- Guards a running toothed belt on the right side of a robot's forearm against spatter, dust and fingers.
- Datum: the wrist's cross axis, on the forearm's flat side face; x forward, z up.
- The face's outline: a nose of radius 52 about the datum, then a beam with corners near (−192, 95), (−275, 102), (−359, 102), (−384, 84), (−390, 18) and (−240, 14).
- M4 threads in the face: (−378, 28), (−357, 91), (−255, 24), (−178, 81), (16, −43), (29, 35).
- Pulleys and shafts stand up to 15.5 mm out of the face.
- It is knocked against fixtures now and then, and comes off for belt changes.
- 400 a year.

Spatter would pit a plastic cover and knocks would dent thin sheet, so this is a shallow aluminium casting with 4 mm walls. At 400 a year a sand pattern is enough.

It follows the face's outline, so no step catches on a fixture. It is 22 mm high. Under the 4 mm roof 18 mm are free, which leaves 2.5 mm over the pulleys. The sides lean in by 2°, so that pattern and core draw, and the outer edge is rounded by 4.5 mm.

Six square posts inside carry the screws down to the joint face, so tightening doesn't bend the roof. Left square, two of them would stop about 0.7 mm short of the wall: the post at (−378, 28) at the rear, and the one at (−357, 91) at the top. Sand can't stand in slots that thin and some 10 mm deep, so both posts run solid into the wall, over their full width. The first also runs down into the lower wall, which a square post would barely touch. Counterbores 8 mm deep hide the M4 heads from knocks and spatter. The joint face is milled flat in one cut, which lets it close on the forearm without a gap.

CAD program (FreeCAD, mm):

```python
"""Right belt cover. Its joint face is z = 0, and it rises toward +z, away from the forearm.

x is forward and y is up (the brief's z); the wrist's cross axis is at x = 640, y = 0.
"""

import math
import FreeCAD as App
import Part
from FreeCAD import Vector

FOREARM = 640
STOCK = 2.5  # on faces of castings that are machined
CLEAR = {4: 4.5}


def polar(r, angle, about=(0, 0)):
    return (about[0] + r * math.cos(math.radians(angle)), about[1] + r * math.sin(math.radians(angle)))


def normal(a, b):
    """The outward normal of the side from a to b of an anticlockwise outline."""
    return Vector(b[1] - a[1], a[0] - b[0], 0).normalize()


def corner_arcs(points):
    """The rounded corners of (x, y, corner radius), each as centre, radius (negative if hollow) and three normals."""
    arcs = []
    for k, (x, y, r) in enumerate(points):
        if not r:
            continue
        n0, n1 = normal(points[k - 1], points[k]), normal(points[k], points[(k + 1) % len(points)])
        if n0.cross(n1).z < 0:
            r = -r
        centre = Vector(x, y, 0) - (n0 + n1) * (r / (1 + n0.dot(n1)))
        arcs.append((centre, r, (n0, (n0 + n1).normalize(), n1)))
    return arcs


def outline(arcs, z, inset=0):
    """A wire at height z through the arcs and the lines between them, moved inward by inset."""
    corners = [[centre + n * (r - inset) + Vector(0, 0, z) for n in normals] for centre, r, normals in arcs]
    edges = []
    for corner, following in zip(corners, corners[1:] + corners[:1]):
        edges.append(Part.Arc(*corner).toShape())
        if (following[0] - corner[-1]).Length > 1e-6:
            edges.append(Part.LineSegment(corner[-1], following[0]).toShape())
    return Part.Wire(edges)


def box_outline(x0, x1, y0, y1, r=0):
    return [(x0, y0, r), (x1, y0, r), (x1, y1, r), (x0, y1, r)]


NOSE_R = 52
NECK_R = 20  # where the nose meets the beam
COVER_H = 22
COVER_WALL = 4
TAPER = math.tan(math.radians(2))
BEAM_SIDE = [(250, 18, 6), (400, 14, 60), (620, -35, 0), (640, 42, 0), (448, 95, 80), (365, 102, 80), (281, 102, 12), (256, 84, 12)]  # x, z; the nose is added
COVER_SCREWS = [(262, 28), (283, 91), (385, 24), (462, 81), *(polar(45.5, a, (FOREARM, 0)) for a in (-70, 50))]
POST_REACH = {(262, 28): (6, 6, 0), (283, 91): (0, 0, 6)}  # back, down and up: these posts run on into the wall, as sand can't stand in a thin slot between


def neck(a, b, way):
    """Centre of the neck fillet between the nose and the side from a to b, and its normals on the side and on the nose."""
    nose = Vector(FOREARM, 0, 0)
    n = normal(a, b)
    along = Vector(-n.y, n.x, 0)
    out = (Vector(a[0], a[1], 0) - nose).dot(n) + NECK_R
    centre = nose + n * out + along * (way * math.sqrt((NOSE_R + NECK_R) ** 2 - out ** 2))
    return centre, n, (centre - nose).normalize()


def beam_arcs(side):
    arcs = corner_arcs(side)
    low, low_side, low_nose = neck(side[1], side[2], -1)
    high, high_side, high_nose = neck(side[3], side[4], 1)
    nose = [
        (low, -NECK_R, (low_side, (low_side + low_nose).normalize(), low_nose)),
        (Vector(FOREARM, 0, 0), NOSE_R, (low_nose, Vector(1, 0, 0), high_nose)),
        (high, -NECK_R, (high_nose, (high_nose + high_side).normalize(), high_side)),
    ]
    return arcs[:2] + nose + arcs[2:]


def drafted(side, inset, height, r):
    """The beam's outline raised from the stock to height with 2 degrees of draft, its top edge rounded."""
    arcs = beam_arcs(side)
    shape = Part.makeLoft([outline(arcs, -STOCK, inset), outline(arcs, height, inset + (height + STOCK) * TAPER)], True, True)
    return shape.makeFillet(r, [e for e in shape.Edges if e.CenterOfMass.z > height - 0.01])


def post(p):
    back, down, up = POST_REACH.get(p, (0, 0, 0))
    sections = []
    for z, w in ((-STOCK, 6.2), (COVER_H, 7)):
        points = box_outline(p[0] - w - back, p[0] + w, p[1] - w - down, p[1] + w + up, 4.5)
        sections.append(outline(corner_arcs(points), z))
    return Part.makeLoft(sections, True, True)


skin = drafted(BEAM_SIDE, 0, COVER_H, 4.5)

# The room's first corner is lost in a post, so it has a radius that is easy to round
room = drafted([(250, 18, 10)] + BEAM_SIDE[1:], COVER_WALL, COVER_H - COVER_WALL, 1.5)
for p in COVER_SCREWS:
    room = room.cut(post(p))

cover = skin.cut(room)

# joint face
cover = cover.cut(Part.makeBox(470, 170, 4, Vector(235, -60, -4)))

# screw holes and counterbores
for x, y in COVER_SCREWS:
    cover = cover.cut(Part.makeCylinder(CLEAR[4] / 2, COVER_H + 2, Vector(x, y, -1)))
    cover = cover.cut(Part.makeCylinder(8 / 2, 8 + 1, Vector(x, y, COVER_H - 8)))

result = cover
Part.show(result)
```
